Hoses and a cable follow a sliding boom inside a plastic energy chain, which lies on its side on a level beam. The chain needs a guide to lie in.

- The beam is 160 mm wide, with end plates 1,490 mm apart. It is a tube with 12 mm corner radii, so its top is flat over 136 mm. Positions are from its centre, rightward and forward.
- The chain is 26 mm thick and 60 mm high on its side. It doubles back at a 60 mm radius, so it takes up 146 mm across.
- Its fixed end is held by two M5 screws into the beam, at -29 and -5 mm, 27 mm behind the centre line.
- To the right of the fixed end only loose lines lie at the rear. They come in from behind, past a 25 mm thick stand on the beam's rear edge, 450 to 544 mm to the right.
- A driver plate passes 2 mm ahead of the beam, its underside 48 mm above the level of the beam's top.
- 60 a year.

The chain only has to be kept from wandering, so a shallow channel of 2 mm mild steel is enough. Its walls are 20 mm high, well under the driver plate at 48 mm.

Inside, it is 151 mm wide, which leaves the chain's bend 2.5 mm at each side. Outside, it is 155 mm and stays within the beam's 160 mm. Its floor lies on the 136 mm flat, and its bends stand over the beam's rounded corners, 1.2 mm clear. At 1,488 mm long it has 1 mm to each end plate.

From 40 mm right of the centre, the rear wall and a strip of floor are cut away up to 50 mm behind the centre line. No chain runs there. The opening lets the lines in and leaves 5 mm to the stand.

Two 5.5 mm holes let the screws of the chain's fixed end pass into the beam. The blank is laser-cut with the opening and holes, bent twice and stitch-welded to the beam, in the grooves under its bends.

The model, in CadQuery:

```python
"""Chain trough."""

import cadquery as cq

TRAVERSE = 635
RAIL_W = 160
SHEAVE_R = 60
FRAME_X = 760
END_T = 15
TROUGH_T = 2
TROUGH_H = 20
DRAG_W = 26
DRAG_END = 20
DRAG_ROOM = 10
DRAG_X = TRAVERSE + SHEAVE_R + DRAG_W / 2 + DRAG_ROOM + END_T - FRAME_X  # the chain's ends, from the middles of frame and boom
DRAG_EAR = DRAG_W / 2 + 20
DRAG_SCREWS = [(x, DRAG_EAR) for x in (-2, DRAG_END + 2)]
CLEAR = {3: 3.4, 4: 4.5, 5: 5.5, 6: 6.6, 8: 9, 10: 11, 12: 13.5, 16: 17.5, 20: 22}


def about(centre, points):
    return [(centre[0] + a, centre[1] + b) for a, b in points]


def block(x0, x1, y0, y1, z0, z1):
    return (
        cq.Workplane("XY", origin=(x0, y0, z0))
        .box(x1 - x0, y1 - y0, z1 - z0, centered=False)
    )


half, end = SHEAVE_R + DRAG_W / 2 + 0.5 + 2 * TROUGH_T, FRAME_X - END_T - 1

# bent sheet: the inside radius equals the thickness
inside = (
    block(-end, end, TROUGH_T - half, half - TROUGH_T, TROUGH_T, TROUGH_H)
    .edges("|X and <Z")
    .fillet(TROUGH_T)
)
screws = (
    cq.Workplane("XY")
    .pushPoints(about((DRAG_X, -SHEAVE_R), DRAG_SCREWS))
    .circle(CLEAR[5] / 2)
    .extrude(TROUGH_T)
)
trough = (
    block(-end, end, -half, half, 0, TROUGH_H)
    .edges("|X and <Z")
    .fillet(2 * TROUGH_T)
    .cut(inside)
    .cut(block(40, FRAME_X, -half, 30 - RAIL_W / 2, 0, TROUGH_H))
    .cut(screws)
)

result = trough
```
